The right leg of a toy robot is clad in two half shells, and this is the half that faces the other leg; 100,000 a year. Measure from the leg's middle plane, which is 27 mm from the toy's centre, from the hip axis fore and aft, and from the floor. The shells ride on a swinging link, 12 mm wide fore and aft, whose two lugs are 2 mm thick on the middle plane, 13 mm forward at heights 105 and 54. The outer half's 5.2 mm posts pass through them and end 2 mm past the plane. A third post ends on the plane 9.5 mm back at height 74.5, between that link and a second one, 6 mm wide and 16 mm back. Both reach 5.6 mm from the plane there.

At the bottom the shell must pass a foot collar 44.4 mm wide, curved about the ankle at height 22 with radii of 31 mm in front and 27.3 behind. The hip bosses of the gearbox come to 8.2 mm from the plane above height 130. The leg swings 6.9° each way.

The cover carries no leg load, so a 1.5 mm ABS shell is enough, moulded with its styled knee guard, shin and cuff. Two screw tubes end on the link's lugs and take the tips of the outer half's posts in their sockets. The screws clamp tubes and posts together; the lugs keep 0.05 mm of play between the two halves, and the posts that pass through them make the cover swing with the link.

The third screw has only 7 mm between the links. It gets a slim sleeve, 5.2 mm across at the plane, which leaves 0.9 mm to the link that carries the cover, and 0.8 to 0.9 mm to the second one through the swing. The sleeve widens to a full tube only 7.2 mm out, past the links' sides. All three screw heads are sunk in 5.4 mm wells.

The cuff is open below, and its rim passes the collar at about 1 mm front and back. Above height 130 the shell is cut away beyond 7.8 mm from the plane, clear of the gearbox. A rebate along the seam takes the outer half's lip, so the thin edges stay in line.

The model, in CadQuery:

```python
"""Right leg inner."""

import math
import cadquery as cq

WALL = 1.5
DRAFT = math.tan(math.radians(0.7))  # ribs, bosses and bores
SLIGHT = math.tan(math.radians(0.55))  # pilot holes and slots
LEAN = math.tan(math.radians(1.5))  # shell walls at the parting
ROOT_R = 0.4
RELIEF = 1.1
BEVEL = 0.8
LIP_H, LIP_INSET, LIP_PLAY = 0.9, 0.8, 0.07  # the stepped lip in every seam: its height, its depth under the skin, its play
CLEAR, POST, WELL, TUBE = 2.9, 5.2, 5.4, 7.8  # a screw's post, and the tube that sinks its head
TUBE_FLOOR, SOCKET = 1.5, 1.0  # the post enters the tube's end by SOCKET
HIP_Z = 138
THIGH = [(86, -21.5, 21.5, 18, 18), (94, -22.3, 22, 18.6, 18.6), (105, -23.3, 22.7, 19.8, 19.8), (117, -23.7, 23, 20, 20), (125, -23.5, 23, 19.7, 19.7), (132, -23.8, 23.4, 19.6, 19.6)], (2.7, 2.7)
CALF = [(36, -23.3, 22.8, 20.8, 20.8), (48, -24, 23.5, 21.4, 21.4), (60, -24.5, 24.5, 21.6, 21.6), (72, -25.5, 25.5, 22.3, 22.3), (84, -26.3, 26, 23.1, 23.1), (89, -25.8, 25.3, 22.7, 22.7),
        (93.5, -23.6, 23.3, 20.3, 20.3), (96.5, -19.5, 19.3, 16, 16)], (2.7, 2.7)
CUFF = [(32, -32, 28, 24.5, 24.5), (34, -31.7, 28, 24.7, 24.7), (38, -29.7, 27.2, 24.4, 24.4), (42, -26.3, 25.6, 23.4, 23.4), (45.5, -22.5, 22.8, 21, 21), (47.5, -19.5, 19.5, 18, 18)], (2.5, 2.5)
THIGH_CORE, CALF_CORE = (0, 0, 0, 0.5, 0.5, 0), (0.3, 0.6, 0.5, 0.2, 0.7, 1, 0.9, 0)  # row by row, how much deeper a leg is hollowed under its bands
KNEE_GUARD = [(-32, 66.3), (-23.3, 67.6), (-8, 78.3), (8, 80), (32, 80.5)], [(-32, 101), (32, 101)]
SHIN_GUARD = [(-32, 39), (32, 39)], [(-32, 60.5), (-21.5, 59.8), (-8, 67.1), (0, 68.5), (32, 68)]
THIGH_BAND = [(-32, 118.5), (0, 113.5), (32, 114)], [(-32, 126), (32, 126)]
LEG_SCREWS = [(-13, 105, -1), (-13, 54, -1)]
CALF_TUBE = (9.5, 74.5, 7.2)  # a third screw passes between the links, in a slim sleeve
THIGH_NOTCH = (130, 7.8)  # the inner half ends lower, from this depth on, clear of the gearbox


def spot(u, z, w):
    """The point u across and z up the parting plane, and w out from it."""
    return cq.Vector(-w, u, z)


def seat(u, z, w):
    """A place at that point whose Z points out from the parting plane."""
    return cq.Location(cq.Plane(spot(u, z, w), (0, 1, 0), (-1, 0, 0)))


def totals(steps):
    """The running totals of some steps, from 0 on."""
    out = [0]
    for step in steps:
        out.append(out[-1] + step)
    return out


def rank(values, at):
    """How many of some rising values do not exceed that one."""
    return sum(value <= at for value in values)


def even(rows, step=3.0):
    """Rows at even steps, on curves that pass through the given ones and never overshoot them."""
    spans = [math.hypot(b[0] - a[0], max(abs(q - p) for p, q in zip(a[1:], b[1:]))) for a, b in zip(rows, rows[1:])]
    rates = [[(q - p) / h for p, q in zip(a, b)] for a, b, h in zip(rows, rows[1:], spans)]
    slopes = [rates[0], *([2 * p * q / (p + q) if p * q > 0 else 0 for p, q in zip(a, b)] for a, b in zip(rates, rates[1:])), rates[-1]]
    starts, count, out = totals(spans), min(max(round(sum(spans) / step), 10), 28), []
    for i in range(count + 1):
        k = min(rank(starts, starts[-1] * i / count), len(spans)) - 1
        h = spans[k]
        t = (starts[-1] * i / count - starts[k]) / h
        out.append([(1 + 2 * t) * (1 - t) ** 2 * a + t * (1 - t) ** 2 * h * p + t * t * (3 - 2 * t) * b + t * t * (t - 1) * h * q
                    for a, b, p, q in zip(rows[k], rows[k + 1], slopes[k], slopes[k + 1])])
    return out


def arch(z, u0, u1, depth, n, past, count=20):
    """Points (u, z, w) at even steps round half a section; n = 2 is an ellipse, 5 nearly square. Its flanks lean in for draft."""
    half, fine = (u1 - u0) / 2, [(u1 + LEAN * past, -past)]
    for k in range(121):
        c, s = math.cos(k * math.pi / 120), abs(math.sin(k * math.pi / 120))
        r = (abs(c) ** n + s ** n) ** (-1 / n)
        fine.append(((u0 + u1) / 2 + (half - LEAN * depth * r * s) * r * c, depth * r * s))
    fine.append((u0 - LEAN * past, -past))
    run, points = totals(math.dist(a, b) for a, b in zip(fine, fine[1:])), []
    for k in range(count + 1):
        i = min(rank(run, run[-1] * k / count), len(fine) - 1) - 1
        t = (run[-1] * k / count - run[i]) / (run[i + 1] - run[i])
        points.append(cq.Vector(fine[i][0] + t * (fine[i + 1][0] - fine[i][0]), z, fine[i][1] + t * (fine[i + 1][1] - fine[i][1])))
    return points


def body(form, inset=0.0, open_end=None, past=1.0):
    """One half of a smooth body, lofted through its rows and shrunk all round by inset. It reaches past the parting plane; a "low" or "high" end stays open."""
    past = past + 0.3 * inset
    grid = [arch(r[0], r[1], r[2], r[4], form[1][1], past) for r in even(form[0])]
    last, sections = len(grid) - 1, []
    for i, row in enumerate(grid):
        points = []
        for k, p in enumerate(row):
            across = row[k + 1] - row[k - 1] if 0 < k < len(row) - 1 else cq.Vector(-LEAN, 0, 1 if k == 0 else -1)
            inward = across.cross(grid[min(i + 1, last)][k] - grid[max(i - 1, 0)][k]).normalized()
            points.append(p + inward * inset)
        for k in (0, -1):
            points[k] = cq.Vector(points[k].x, points[k].y, -past)
        tilt = 0
        if i in (0, last):  # the ends are flat, with draft
            way, end = (1, "low") if i == 0 else (-1, "high")
            lift = sum(p.y - row[0].y for p in points) / len(points)
            level, tilt = row[0].y + (-way * inset / 2 if end == open_end else lift if abs(lift) > 0.7 * abs(inset) else way * inset), way * DRAFT
            points = [cq.Vector(p.x, level + tilt * p.z, p.z) for p in points]
        ways = [spot(-LEAN, tilt * w, w) * (points[1] - points[0]).Length for w in (1, -1)]
        points = [spot(p.x, p.y, p.z) for p in points]
        sections.append(cq.Wire.assembleEdges([
            cq.Edge.makeSpline(points, tangents=ways, parameters=list(range(len(points))), scale=False),
            cq.Edge.makeLine(points[-1], points[0]),
        ]))
    return cq.Solid.makeLoft(sections)


def bodies(forms, inset=0.0, open_ends=(None,) * 3):
    """Several bodies that run into each other."""
    return [body(form, inset, end, 1.07 + 0.11 * k) for k, (form, end) in enumerate(zip(forms, open_ends))]


def joined(solids):
    """Solids made one."""
    whole = cq.Workplane(obj=solids[0])
    for solid in solids[1:]:
        whole = whole.union(solid)
    return whole


def turned(profile, place):
    """A profile of (radius, height) points, revolved about the Z of a place."""
    plane = cq.Plane((0, 0, 0), (0.6, 0.8, 0), (0.8, -0.6, 0))
    return cq.Workplane(plane).polyline(profile).close().revolve(360, (0, 0), (0, 1)).val().moved(place)


def tube(u, z, joint, length=55):
    """The tube round a sunk screw, with a socket for the post of the other half."""
    return turned([(0, 0), (WELL / 2, 0), (WELL / 2, -SOCKET), (TUBE / 2, -SOCKET), (TUBE / 2 + DRAFT * length, length), (0, length)], seat(u, z, joint))


def well(u, z, joint, length=55):
    """The hole for that screw and its head."""
    return turned([(0, -0.5), (CLEAR / 2, -0.5), (CLEAR / 2, TUBE_FLOOR), (WELL / 2, TUBE_FLOOR), (WELL / 2 + DRAFT * length, length), (0, length)], seat(u, z, joint))


def beyond(w=0.0):
    """All that lies on the other side of the parting plane."""
    return cq.Workplane("YZ", origin=(-w, 0, 100)).rect(400, 600).extrude(100 + w)


def between(rows, at):
    """The row at that value of the first column."""
    k = min(max(rank([row[0] for row in rows], at), 1), len(rows) - 1)
    t = min(max((at - rows[k - 1][0]) / (rows[k][0] - rows[k - 1][0]), 0), 1)
    return [p + t * (q - p) for p, q in zip(rows[k - 1], rows[k])]


def girth(form, z, lift):
    """Middle, half width, depth and fullness of a body's section at height z, lift outside its skin."""
    row = between(even(form[0]), z)
    return (row[1] + row[2]) / 2, (row[2] - row[1]) / 2 + lift, row[4] + lift, form[1][1]


def band(form, edges, height=RELIEF):
    """A raised band with bevelled edges, round half a limb."""
    def ring(edge, rise, lift):
        points = []
        for k in range(19):
            c, s, z = math.cos(k * math.pi / 18), math.sin(k * math.pi / 18), edge[0][1]
            for _ in range(3):
                mid, half, _, n = girth(form, z, 0)
                r = (abs(c) ** n + abs(s) ** n) ** (-1 / n)
                z = between(edge, mid + half * r * c)[1]
            mid, half, deep, _ = girth(form, z + rise, lift)
            points.append(spot(mid + (half - LEAN * deep * r * s) * r * c, z + rise, deep * r * s if 0 < k < 18 else -0.6))
        return cq.Wire.assembleEdges([cq.Edge.makeSpline(points, parameters=list(range(19))), cq.Edge.makeLine(points[-1], points[0])])

    low, high = edges
    floor, roof = ([(u, pick(z for _, z in edge)) for u, _ in edge] for edge, pick in ((low, min), (high, max)))
    rings = [ring(floor, -2, -3), ring(low, -BEVEL, -0.35), ring(low, BEVEL, height + 0.4), ring(low, 2, 10),
             ring(high, -2, 10), ring(high, -BEVEL, height + 0.4), ring(high, BEVEL, -0.35), ring(roof, 2, -3)]
    return cq.Workplane(obj=body(form, -height, past=1.6)).intersect(cq.Solid.makeLoft(rings, True))


def faired(edge, step=0.8):
    """A curve as a plain spline through points at even steps."""
    count = max(round(edge.Length() / step), 3)
    return edge if edge.geomType() == "LINE" else cq.Edge.makeSpline(edge.positions([k / count for k in range(count + 1)]))


def pane(u0, u1, z0, z1):
    """A rectangle on the parting plane."""
    corners = [spot(u, z, 0) for u, z in ((u0, z0), (u1, z0), (u1, z1), (u0, z1))]
    return cq.Face.makeFromWires(cq.Wire.makePolygon(corners, close=True))


def seam(forms, gaps, open_ends=(None,) * 3):
    """All that lies past the half's rim, with the rebate for the other half's lip. The rebate stops at the gaps (u0, u1, z0, z1)."""
    sheet, play = pane(-400, 400, -400, 400), 2 * LIP_PLAY
    outer, inner = ([face for solid in bodies(forms, inset, open_ends) for face in sheet.intersect(solid).Faces()]
                    for inset in (LIP_INSET - LIP_PLAY, WALL + 0.4 + play))
    strip = outer[0].fuse(*outer[1:]).clean()
    strip = strip.cut(*inner).clean()
    strip = strip.cut(*(pane(u0 + play, u1 - play, z0 + play, z1 - play) for u0, u1, z0, z1 in gaps)).clean()
    rim = beyond()
    for face in strip.Faces():
        outline = cq.Wire.assembleEdges([faired(edge) for edge in face.outerWire().Edges()])
        start = cq.Face.makeFromWires(outline).translate(spot(0, 0, -0.3))
        rim = rim.union(cq.Solid.extrudeLinear(start, spot(0, 0, LIP_H + 0.1 + 0.3)))
    return rim


def is_corner(solid, edge, low):
    """Whether an edge is a sharp outside corner of a solid, deeper than low."""
    middle = edge.positionAt(0.5)
    if -middle.x <= low:
        return False
    faces = [face for face in solid.Faces() if any(edge.isSame(other) for other in face.Edges())]
    if len(faces) != 2:
        return False
    a, b = (face.normalAt(middle) for face in faces)
    return a.cross(b).Length > 0.3 and not solid.isInside(middle + (a - b) * 0.05)


def interior(rooms, posts, roots):
    """The room in a shell, in which posts stay standing. They get fillets from the depth of roots on."""
    void = joined(rooms)
    for post in posts:
        void = void.cut(post)
    void = void.solids()
    solid = void.val()
    return void.edges().filter(lambda edge: is_corner(solid, edge, roots)).fillet(ROOT_R)


LIMB, LIMB_ENDS = (THIGH, CALF, CUFF), ("high", None, "low")
LIMB_ROOM = [*(([(*row[:3], row[3] + more, row[4] + more) for row, more in zip(rows, core)], fullness) for (rows, fullness), core in ((THIGH, THIGH_CORE), (CALF, CALF_CORE))), CUFF]
SHIN_BUTTON = cq.Location((0, -27.6, 45), (1, 0, 0), 75)


def shin_button(inset=0.0):
    return turned([(0, -6 - 2 * inset), (5.3 - inset, -6 - 2 * inset), (5 - inset, -0.7 - inset), (4.3 - inset, -inset), (0.8, 0.3 - inset), (0, 0.3 - inset)], SHIN_BUTTON)


def leg(posts):
    """Half a leg cover about its own centre line: thigh, knee guard, shin and cuff."""
    instep = cq.Workplane("XZ", origin=(0, -10, 45)).ellipse(25 / 2, 15.6 / 2).extrude(35)
    return (
        joined(bodies(LIMB))
        .union(band(THIGH, THIGH_BAND, 0.8))
        .union(band(CALF, KNEE_GUARD))
        .union(band(CALF, SHIN_GUARD, 0.8))
        .union(cq.Workplane(obj=body(CALF, -1.6)).intersect(instep))  # arch over the instep
        .union(cq.Workplane(obj=shin_button()).cut(beyond(-0.4)))
        .cut(interior([*bodies(LIMB_ROOM, WALL, LIMB_ENDS), shin_button(WALL)], posts, roots=0.4))
        .cut(seam(LIMB, [(-40, -15, 38, 52), (-40, 40, 20, 33), (-40, 40, 131, 140)], LIMB_ENDS))
    )


def make_left_leg_inner():
    calf, long = seat(*CALF_TUBE), CALF_TUBE[2]
    sleeve = turned([(0, -long), (POST / 2, -long), (POST / 2 + long * DRAFT, 0), (TUBE / 2, 0), (TUBE / 2 + 30 * DRAFT, 30), (0, 30)], calf)
    inner = leg([sleeve, *(tube(u, z, SOCKET - joint) for u, z, joint in LEG_SCREWS)])
    for hole in (well(*CALF_TUBE), *(well(u, z, SOCKET - joint) for u, z, joint in LEG_SCREWS)):
        inner = inner.cut(hole)
    inner = inner.cut(turned([(0, 0), (CLEAR / 2, 0), (CLEAR / 2 + SLIGHT * (long + 1), -long - 1), (0, -long - 1)], calf))

    low, depth = THIGH_NOTCH
    high, reach = HIP_Z - low, 30 - depth
    notch = (
        cq.Workplane("YZ", origin=(-depth, 0, (low + HIP_Z) / 2))
        .rect(60, high)
        .workplane(offset=-reach)
        .rect(60 + 2 * DRAFT * reach, high + 2 * DRAFT * reach)
        .loft(ruled=True)
    )
    return inner.cut(notch)


result = make_left_leg_inner().mirror("YZ")
```
